Two laminate plates form the body of a spraying drone, and this part keeps them at their distance.

1. The plates' facing sides are 48 mm apart. The upper is 2.5 mm thick, the lower 3 mm.
2. Each plate has a 3.4 mm hole on the part's axis, for an M3 x 8 button-head screw from outside.
3. Thrust compresses the upper plate in its plane, and the part must stop it from bowing either way. Each screw clamps with up to 1 kN.
4. The laminate should not see more than 50 MPa under the part.
5. Spray and wash water reach it. The upper plate comes off for service.
6. 1,200 are needed a year.

Bowing can push or pull, so the post needs a firm face and a thread at both ends. I turn it from 8 mm aluminium bar, which needs no cutting on the outside except a 0.5 mm chamfer at each end. It is then anodised, because spray and wash water would corrode bare aluminium, most of all beside the stainless screws.

The end face bears from the plate's 3.4 mm hole out to 7 mm, an area of 29 mm². At 1 kN that presses the laminate with 34 MPa, inside the limit.

Both ends are tapped M3, 7.5 mm deep in a 9.5 mm hole. The screws enter by 5.5 mm through the upper plate and 5 mm through the lower, so neither bottoms. The 48 mm length sets the gap, and both ends are alike, so the post can't be fitted the wrong way up.

The model, in build123d:

```python
"""Deck post."""

from build123d import *

PITCH = {3: 0.5, 4: 0.7, 5: 0.8, 6: 1}
BLIND = {3: (7.5, 9.5), 4: (10, 12.5)}  # depth of the thread, and of the hole
LEAD_IN = 0.5
CORE_GAP = 48
POST_D = 8


def facing(origin, direction):
    return Plane(origin=origin, z_dir=direction)


def tapped(d=3):
    """A blind tapped hole at each place in force."""
    CounterBoreHole((d - PITCH[d]) / 2, d / 2, *BLIND[d])


def turning(outline, axis=Axis.Z):
    """The section of a turned piece, from its corners (radius, height)."""
    with BuildSketch(Plane.XZ) as section:
        with BuildLine():
            Polyline(*[p if axis == Axis.Z else p[::-1] for p in outline], close=True)
        make_face()
    return section.sketch


def post_outline(length):
    r = POST_D / 2
    return [(0, length), (r - LEAD_IN, length), (r, length - LEAD_IN), (r, LEAD_IN), (r - LEAD_IN, 0), (0, 0)]


length = CORE_GAP

with BuildPart() as part:
    revolve(turning(post_outline(length)))
    with Locations(facing((0, 0, length), (0, 0, 1)), facing((0, 0, 0), (0, 0, -1))):
        tapped()

result = part.part
```
